- Holds a lidar on a mast: 103 mm across, 0.83 kg, with a 1/4-20 thread in the middle of its base, 8 mm deep.
- Datum: centre of the lidar's base; y to the rear, z up.
- Two upright ears carry it. Their inner faces are at x = ±55, each with a 5.5 mm hole at y = 8, z = -15. Below z = -22 they curve inward, with a 3 mm inside radius, into 3 mm thick feet on the rail. Nuts in the rail's slot hold the feet, so each ear can be slid along x.
- A rain roof's back plate bears against it at y = 59, with 5.5 mm holes at x = ±18, z = -15.
- The mast's rail lies 28 mm below the base.
- Shaking on rough ground, about 5 g; rain and sun.
- 10 a year.

At 5 g the lidar pulls with only 41 N, so stiffness and simple fitting decide. One sheet of 3 mm aluminium 5052 does it, cut by laser and bent; this alloy bends without cracking and needs no paint.

The flat top carries the lidar on one screw through a 6.6 mm hole. Three flanges fold down, one for each ear and one for the roof. They are 23 mm deep overall, which stays 5 mm clear of the rail. Across the side flanges it measures 109.9 mm, which leaves 0.05 mm a side as drawn. Bending holds that width only to some 0.3 mm, so the ears are set to the width of the finished cradle before their feet are screwed tight, and the screws don't have to pull them in.

The side flanges reach 1 mm down into the ears' inside bends, where square lower outer edges would foul these by 0.1 mm. Both edges therefore have a 1 mm chamfer, which starts level with the bends and clears them. It is filed on before the sheet is bent.

The screws come from outside, where a nut behind would be hard to hold. Each flange therefore has 6.4 mm holes for M5 clinch nuts: one at each side, two at the rear. Toward the rear the top narrows to 70 mm, the width of the roof's flange.

The model, in build123d:

```python
"""Lidar cradle. The lidar stands on z = 0."""

import math
from build123d import *

CLEAR = {3: 3.4, 4: 4.5, 5: 5.5, 6: 6.6, 8: 9, 10: 11, 12: 13.5}
CLINCH = {4: (5.4, 7.9), 5: (6.4, 8.7)}  # self-clinching nuts by thread: hole, body
MAST_Y = 100
LIDAR_Y = 52
CRADLE_T, CRADLE_W, CRADLE_L, CRADLE_DROP, CRADLE_BOLT = 3, 110, 112, 23, 15
CRADLE_BEVEL = 1  # keeps the side flanges' lower outer edges out of the ears' bends
ROOF_W = 70
ROOF_SCREWS = (-18, 18)


def mirrored(half):
    """A whole outline from its half at +x."""
    return [*half, *[(-x, *rest) for x, *rest in reversed(half)]]


def outline(points):
    """A sketch through corners (x, y), or (x, y, radius) where they are rounded."""
    with BuildSketch() as sketch:
        Polygon(*[tuple(p[:2]) for p in points], align=None)
        for x, y, radius in (p for p in points if len(p) > 2 and p[2]):
            fillet(sketch.vertices().sort_by_distance((x, y, 0))[0], radius)
    return sketch.sketch


def fold(flat, start, end, angle, t, radius):
    """A bend along an edge of a flat, taken anticlockwise, and the plane of the next flat: its y leads away from the bend's middle."""
    a, b = flat.from_local_coords(start), flat.from_local_coords(end)
    hinge = Axis(a + flat.z_dir * (t + radius if angle > 0 else -radius), (a - b) * angle)
    edge = Face(Wire.make_polygon([a, b, b + flat.z_dir * t, a + flat.z_dir * t]))
    turned = Axis((0, 0, 0), hinge.direction)
    origin = hinge.position + ((a + b) / 2 - hinge.position).rotate(turned, abs(angle))
    return Solid.revolve(edge, abs(angle), hinge), Plane(origin, x_dir=a - b, z_dir=flat.z_dir.rotate(turned, abs(angle)))


def drilled(holes):
    """A sketch of round holes, from (diameter, places)."""
    with BuildSketch() as sketch:
        for d, spots in holes:
            with Locations(*spots):
                Circle(d / 2)
    return sketch.sketch


CRADLE_BOLT_Y, CRADLE_PLAY = MAST_Y - 40 - LIDAR_Y, 0.05

t, x, y = CRADLE_T, CRADLE_W / 2 - 2 * CRADLE_T - CRADLE_PLAY, CRADLE_L / 2 - CRADLE_T
top = Plane.XY.offset(-t)
with BuildPart() as cradle:
    with BuildSketch(top):
        add(outline(mirrored([(x, -y + 4), (x, 28), (ROOF_W / 2, 40), (ROOF_W / 2, y)])))
        Circle(CLEAR[6] / 2, mode=Mode.SUBTRACT)
    extrude(amount=t)
    for start, end, holes in (((x, -y + 4), (x, 28), [(0, CRADLE_BOLT_Y)]), ((-x, 28), (-x, -y + 4), [(0, CRADLE_BOLT_Y)]), ((ROOF_W / 2, y), (-ROOF_W / 2, y), [(u, 0) for u in ROOF_SCREWS])):
        bend, flat = fold(top, start, end, -90, t, t)
        add(bend)
        with BuildSketch(flat):
            add(outline(mirrored([(math.dist(start, end) / 2, 0), (math.dist(start, end) / 2, CRADLE_DROP - 2 * t, 3)])))
            add(drilled([(CLINCH[5][0], [tuple(flat.to_local_coords(Vector(u, v, -CRADLE_BOLT)))[:2] for u, v in holes])]), mode=Mode.SUBTRACT)
        extrude(amount=t)
    side, low, bevel = x + 2 * t, -CRADLE_DROP, CRADLE_BEVEL  # the side flanges' outer face and lower edge
    extrude(Plane.XZ * outline(mirrored([(side - 2 * bevel, low - bevel), (side + bevel, low + 2 * bevel), (side + bevel, bevel)])), CRADLE_L, both=True, mode=Mode.INTERSECT)

result = cradle.part
```
